Five cameras in a drone's survey pod need one common mount: one looks straight down, four look outwards at 45 degrees, a quarter turn apart. 120 a year.

Datum: the back of the vertical camera, on the pod's axis; z up. Each camera is 58 x 58 x 36 mm with a 34 mm lens and weighs 230 g. Its back has four M3 threads on 28 x 22 mm, and two sockets 23 mm to either side of its middle, whose plugs need 17 x 10 mm. Each slanted lens axis should pass a point about 121 mm out and 34 mm below the datum, where the cover has a 60 mm port.

The mount hangs from four rods of 8 mm with M4 threads, at x, y = ±42 mm; posts of 7 mm go on down from the same points. The cameras' directions to each other must not change in flight. They warm up, and only air cools them.

Every joint between cameras is a chance for their directions to shift, so I make the mount in one piece: 3 mm sheet, laser-cut, with four flaps bent up by 45 degrees. 5052-H32 takes the 3 mm inside radius without cracking, which harder alloys may not.

The cameras hang under the sheet, backs against it. Each bend starts 36 mm from the axis. The flap is 36 mm wide and 54 mm long, and the camera's middle sits 32 mm up it. Its axis then passes 121 mm out at the height of the port.

Flaps narrower than the 58 mm cameras leave the slanted cameras' sockets free at both sides. The vertical camera lies under the flat middle, so that has a 17 x 10 mm window for each plug, and a 12 mm hole that airs its back.

Four ears, 14 mm wide, run out diagonally between the flaps to the rods. The small errors of a brake bend are constant, so they can be calibrated out.

The part in build123d (millimetres):

```python
"""Camera carrier. Here z = 0 is the upper face of its flat middle; the brief's datum, the back of the vertical camera, lies at z = -3."""

from math import cos, radians, sin, sqrt
from build123d import *

CLEAR = {3: 3.4, 4: 4.5, 6: 6.4, 8: 8.5}
CARRIER_Z, CARRIER_T, CARRIER_BEND, CARRIER_RADIUS = -3, 3, 36, 3
FLAP_W, FLAP_L, CAMERA_AT, TILT = 36, 54, 32, 45
ROD_HALF = 42
CAMERA_SCREWS = (28, 22)
CARRIER_VENT = 12  # airs the back of the vertical camera
CAMERA_SOCKET_Y, PLUG_WINDOW = 23, (17, 10)  # JST GH and USB-C in its back, beside the flap; the carrier's middle has a window for each plug


def corners(half_x, half_y=None):
    return [(i * half_x, j * (half_y or half_x)) for i, j in ((1, 1), (-1, 1), (-1, -1), (1, -1))]


FLAP_ROOT = Vector(CARRIER_BEND + (CARRIER_RADIUS + CARRIER_T) * sin(radians(TILT)), 0, CARRIER_Z + (CARRIER_RADIUS + CARRIER_T) * (1 - cos(radians(TILT))))
OBLIQUE = Pos(FLAP_ROOT) * Rot(0, -TILT, 0) * Pos(CAMERA_AT, 0, 0)  # a camera's back on its flap; it looks along -z


def carrier_middle():
    """The flat middle of the carrier with its four ears, up to the start of the bends."""
    with BuildSketch() as middle:
        Rectangle(2 * CARRIER_BEND, FLAP_W)
        Rectangle(FLAP_W, 2 * CARRIER_BEND)
        Rectangle(2 * CARRIER_BEND - 8, 2 * CARRIER_BEND - 8)
        for turn in (45, 135):
            SlotCenterToCenter(2 * sqrt(2) * ROD_HALF, 14, rotation=turn)
        with Locations(*corners(ROD_HALF)):
            Circle(CLEAR[4] / 2, mode=Mode.SUBTRACT)
        with GridLocations(*CAMERA_SCREWS, 2, 2):
            Circle(CLEAR[3] / 2, mode=Mode.SUBTRACT)
        with GridLocations(0, 2 * CAMERA_SOCKET_Y, 1, 2):
            RectangleRounded(*PLUG_WINDOW, 2, mode=Mode.SUBTRACT)
        Circle(CARRIER_VENT / 2, mode=Mode.SUBTRACT)
    return middle.sketch


with BuildPart() as flap:
    with BuildSketch(Plane.YZ.offset(CARRIER_BEND)):
        with Locations((0, CARRIER_Z + CARRIER_T / 2)):
            Rectangle(FLAP_W, CARRIER_T)
    revolve(axis=Axis((CARRIER_BEND, 0, CARRIER_Z + CARRIER_T + CARRIER_RADIUS), (0, -1, 0)), revolution_arc=TILT)
    with BuildSketch(Plane(OBLIQUE)) as blade:
        with Locations((FLAP_L / 2 - CAMERA_AT, 0)):
            Rectangle(FLAP_L, FLAP_W)
        fillet(blade.vertices().group_by(Axis.X)[-1], 4)
        with GridLocations(*CAMERA_SCREWS, 2, 2):
            Circle(CLEAR[3] / 2, mode=Mode.SUBTRACT)
    extrude(amount=CARRIER_T)
with BuildPart() as carrier:
    extrude(Pos(0, 0, CARRIER_Z) * carrier_middle(), CARRIER_T)
    with PolarLocations(0, 4):
        add(flap.part)

result = carrier.part
```
